One end of a slat conveyor's tail shaft needs a seat in the side frame of a welded bed. The datum is the shaft's axis in its nominal place; "back" is away from the drive end.

- The frame's upper tube starts 90 mm above the axis and its lower tube ends 205.6 mm below. Both have 19 mm corner radii. The piece lies flush with their inner faces.
- The bearing has a 143 mm square flange with four M14 bolts on a 111 mm square. It sits on the piece's inner face, and the shaft ends 3 mm short of that face.
- To tension the chain, the bearing moves from 12 mm forward to 56 mm back. An M16 screw pushes its flange back and holds it against the chain's pull. The screw's axis lies at axis height, 16 mm off the piece's inner face. It sits in a tapped lug, 50.8 mm high and 19.05 mm thick, that is welded to that face 135 mm forward.
- A 101.6 mm square cross tube joins the piece 370 mm forward, at axis height.
- The chain pulls up to 15 kN along the bed, when it runs backward and jams.
- Frame posts leave room from 750 mm forward to 330 mm back.
- 80 a year.

A flat plate does this job, laser-cut from 9.53 mm S235 and welded between the two tubes.

It is 300.6 mm high for a gap of 295.6 mm. Each long edge therefore reaches 2.5 mm onto a tube's round corner, where the fillet weld has metal to sit on.

Four slots, 15 mm wide and 83 mm long, let the M14 bolts travel the full 68 mm. They are centred 22 mm back of the nominal bolt places, because most of the take-up is backward. Between the front and rear slots 28 mm of plate remains. Along the plate the 15 kN pull is light: over the section left beside two slots, 270 x 9.53 mm, it makes under 6 MPa. But the tension screw brings it in 20.8 mm off the plate's middle, which bends the plate at the lug. If a strip only as high as the lug, 50.8 x 9.53 mm, takes half of that 312 N m on each side, it sees 203 MPa, and 15 MPa more from the pull itself. That is 218 MPa against a yield of 235 MPa. The plate above and below the strip helps, so it holds a jam, but with little to spare.

The plate runs 440 mm forward, so the cross tube lands on it with 19 mm to spare for its weld. At the back it ends at 200 mm, 72 mm behind the bearing's flange at full take-up.

CAD program (build123d, mm):

```python
"""Tail plate."""

import math
from build123d import *

PLATE = 9.53
CHORD_WALL = 12.7
DECK, TOP_H, LOW_Z, LOW_H = 780, 127, 205, 152.4
POST_Z = LOW_Z + LOW_H
SHAFT_Z = 563
UNIT_BOLTS = [(y, z) for y in (-55.5, 55.5) for z in (-55.5, 55.5)]  # UCF210
TAIL_PLATE = (-440, 200)
TAKE_UP = (-12, 56)


def block(x0, x1, y0, y1, z0, z1, mode=Mode.ADD):
    with Locations(((x0 + x1) / 2, (y0 + y1) / 2, (z0 + z1) / 2)):
        Box(abs(x1 - x0), abs(y1 - y0), abs(z1 - z0), mode=mode)


def slots(plane, points, length, width, depth, rotation=0):
    with BuildSketch(plane, mode=Mode.PRIVATE) as cut:
        with Locations(*points):
            SlotOverall(length, width, rotation=rotation)
    extrude(cut.sketch, amount=depth, both=True, mode=Mode.SUBTRACT)


def side_plate(t, y0, y1):
    """Stands flush inside, between the chords, and reaches onto their round corners."""
    corner = 1.5 * CHORD_WALL
    reach = corner - math.sqrt(corner ** 2 - (corner - t) ** 2) - 0.05
    block(-t / 2, t / 2, y0, y1, POST_Z - reach - SHAFT_Z, DECK - TOP_H + reach - SHAFT_Z)


with BuildPart() as plate:
    side_plate(PLATE, *TAIL_PLATE)
    slots(Plane.YZ, [(y + sum(TAKE_UP) / 2, z) for y, z in UNIT_BOLTS], 15 + TAKE_UP[1] - TAKE_UP[0], 15, PLATE)

result = plate.part
```
